Please design the worm for the robot arm's shoulder and elbow drives. It meshes with a bronze wheel of 36 teeth, module 0.8, 5 mm wide, cut for a single-start right-hand worm, with the axes 20 mm apart. Datum is the point on the worm's axis opposite the wheel's centre.

Two 6 x 13 x 5 ball bearings carry it, one from -14 to -9 mm, the other from 24 to 29 mm. It goes in along its axis through their 13 mm bores. At the 29 mm end the motor's shaft brings a flat tang, 2.04 mm thick and 4 mm wide, reaching 3.5 mm in. The motor gives 0.04 N m at 10,500 rpm.

The wheel carries 0.45 N m and must not be able to drive the worm back, because nothing else holds the arm. Greased for life in a closed housing. 800 a year.

The centre distance leaves 40 - 28.8 = 11.2 mm for the pitch diameter. One start then climbs at atan(0.8 / 11.2) = 4.1 degrees, shallow enough for greased steel on bronze to lock; vibration is to be tested. Over the thread it measures 12.8 mm, so it just passes the 13 mm bore.

The wheel pushes with 0.45 / 0.0144 = 31 N, nearly all of it along the axis. Shoulders 7.8 mm across pass that to the bearings either way. The full thread is 8 mm long, about three turns, which covers the teeth in mesh. Its ends are chamfered to below the root, so the thread runs out without a thin fin.

The motor end has a slot 2.1 mm wide and 4 mm deep for the tang, so the motor takes no thrust. I turn it from quenched and tempered 42CrMo4, harden the flanks against wear at this speed, and grind the 6 mm journals.

CAD program (CadQuery, mm):

```python
"""Worm."""

import math
import cadquery as cq

LEAD_IN = 0.4
WORM_MODULE = 0.8
WORM_D = 11.2
MOTOR_SEAT = 29
WORM = [
    (0, -14), (3 - LEAD_IN, -14), (3, -14 + LEAD_IN), (3, -9), (3.9, -9), (3.9, -6.5), (6.4, -4),
    (6.4, 4), (3.9, 6.5), (3.9, 24), (3, 24), (3, MOTOR_SEAT - LEAD_IN), (3 - LEAD_IN, MOTOR_SEAT), (0, MOTOR_SEAT),
]  # the thread runs out in chamfers, without a fin


def worm_thread(body, module, pitch_d, turns):
    lead, slope = math.pi * module, math.tan(math.radians(20))
    section = [
        (pitch_d / 2 + rise, hand * (lead / 4 + rise * slope))
        for rise, hand in ((-1.25 * module, -1), (1.2 * module, -1), (1.2 * module, 1), (-1.25 * module, 1))
    ]
    helix = cq.Wire.makeHelix(lead, lead, pitch_d / 2)
    groove = cq.Workplane("XZ").polyline(section).close().sweep(helix, isFrenet=True, transition="transformed")
    for k in range(-turns, turns):
        body = body.cut(groove.translate((0, 0, k * lead)))
    return body


def make_worm():
    worm = cq.Workplane("XZ").polyline(WORM).close().revolve(360, (0, 0, 0), (0, 1, 0))
    worm = worm_thread(worm, WORM_MODULE, WORM_D, 3)
    tang = cq.Workplane("XY", origin=(0, 0, MOTOR_SEAT - 4)).rect(10, 2.1).extrude(4)
    return worm.cut(tang)  # takes the motor's tang


result = make_worm()
```
